A slow timing cam in a pool cleaner is driven by a 360 to 1 train. It has six equal stages, which alternate between two fixed 6 mm steel shafts, 22 mm apart. One part should serve every stage: 120,000 a year.

- Each stage is driven by 12 teeth, module 1, and drives the next in the same way.
- Each next stage sits 7 mm further along, on the opposite shaft. Parts on the same shaft therefore repeat every 14 mm, and must turn freely past each other.
- The last one also turns the cam, through a socket shaped to 12 teeth, 7.6 mm deep, that begins 0.6 mm beyond its large toothed face.
- First stage 132 rpm. Last stage up to 0.9 N m, for a second or two when the steering is blocked.
- It spins loose on its shaft, under water, without grease.

The sixth root of 360 is 2.67, which is 32 to 12, and those teeth at module 1 fit the 22 mm spacing. So each piece is a 32-tooth gear with a 12-tooth pinion on its face, in acetal, which can run on steel in water.

The large gear is 5.6 mm wide and the whole piece 13.6 mm long. That leaves 0.4 mm between neighbours on a shaft. The pinion's 8 mm covers the next gear fully, and on the last stage it serves as the spline for the cam.

At 0.9 N m the last gear is pushed with 0.9 / 0.016 = 56 N. On the pinion before it that would be about 41 MPa, if its teeth had the rounded roots of standard ones. Sharp roots would be only 1.3 mm thick: with the push at a tooth's tip they would bear 49 N x 2.1 mm / (5.6 x 1.29² / 6) = 66 MPa, about the yield strength of acetal, and the sharp corner would add to that. So the pinion's roots have a radius of 0.4 mm. The weakest section is then 1.4 mm thick and bears 49 N x 1.9 mm / (5.6 x 1.4² / 6) = 51 MPa, acceptable for short spells. The radius ends 5.1 mm from the axis, and the next gear's teeth reach in to 5.2 mm, so they clear it. Sharp teeth in the cam's socket would cut 0.03 mm into it: the cam's designer is asked to round their tips by 0.4 mm too.

Both sets of teeth are formed in one half of the mould, so they run true to each other. A recess in the back leaves a 2.2 mm web. The bore is 6.2 mm, and the pinion's tip is chamfered so the gears slide together during assembly.

The part in CadQuery (millimetres):

```python
"""Reduction gear."""

import math
import cadquery as cq

PLAY = 0.2
PINION = 12
BACKLASH = 0.22
SHAFT_D = 6
REDUCER = 32
STACK_FACE = 5.6
STACK_LENGTH = 13.6
ROOT_R = 0.4  # at the pinion's roots; the teeth in the cam's socket must be rounded to clear it


def polar(r, degrees):
    return (r * math.cos(math.radians(degrees)), r * math.sin(math.radians(degrees)))


def turned(points):
    """A half section (radius, height) revolved about the Z axis."""
    return cq.Workplane("XZ").polyline(points).close().revolve(360, (0, 0), (0, 1))


def teeth(plane, count, tip=0.8, root=1.25, thin=BACKLASH / 2):
    """Involute teeth of module 1 and 20 degrees, one on +x, drawn on a workplane."""
    pitch, pressure = count / 2, math.radians(20)
    base = pitch * math.cos(pressure)
    low, high = pitch - root, pitch + tip

    def half(r):
        a = math.acos(base / max(r, base))
        return math.degrees((math.pi / 2 - thin) / count + math.tan(pressure) - pressure - math.tan(a) + a)

    flank = [base, (base + high) / 2, high]
    for k in range(count):
        turn = 360 * k / count
        up, down = ([polar(r, turn + way * half(r)) for r in flank] for way in (-1, 1))
        foot = [polar(low, turn + way * half(low)) for way in (-1, 1)]
        plane = plane.lineTo(*foot[0]) if k else plane.moveTo(*foot[0])
        plane = (
            plane.lineTo(*up[0])
            .threePointArc(up[1], up[2])
            .lineTo(*down[2])
            .threePointArc(down[1], down[0])
            .lineTo(*foot[1])
        )
    return plane.close()


def tooth_lead(end, way):
    """The chamfer that leads a pinion's teeth into their mate."""
    tip = PINION / 2 + 1
    return turned([(tip - 1, end), (tip + 0.3, end), (tip + 0.3, end - way * 1.3)])


RUNNING_D = SHAFT_D + PLAY


def running_bore(start, end):
    r = RUNNING_D / 2
    return turned([(0, start), (r + 0.3, start), (r, start + 0.3), (r, end - 0.3), (r + 0.3, end), (0, end)])


def annulus(inner, outer, start, end):
    """A ring-shaped hollow that narrows from start to end."""
    lean = 0.03 * abs(end - start)
    return turned([(inner, start), (outer, start), (outer - lean, end), (inner + lean, end)])


pinion = teeth(cq.Workplane("XY", origin=(0, 0, STACK_FACE)), PINION, tip=1).extrude(STACK_LENGTH - STACK_FACE)
gear = teeth(cq.Workplane("XY"), REDUCER).extrude(STACK_FACE).union(pinion)
# Round the pinion's roots, the only upright edges so near the axis
gear = (
    gear.edges("|Z")
    .filter(lambda edge: math.hypot(edge.Center().x, edge.Center().y) < PINION / 2 - 1)
    .fillet(ROOT_R)
)
gear = (
    gear.cut(tooth_lead(STACK_LENGTH, 1))
    .cut(running_bore(0, STACK_LENGTH))
    .cut(annulus(5.2, REDUCER / 2 - 3.4, 0, STACK_FACE - 2.2))
)

result = gear
```
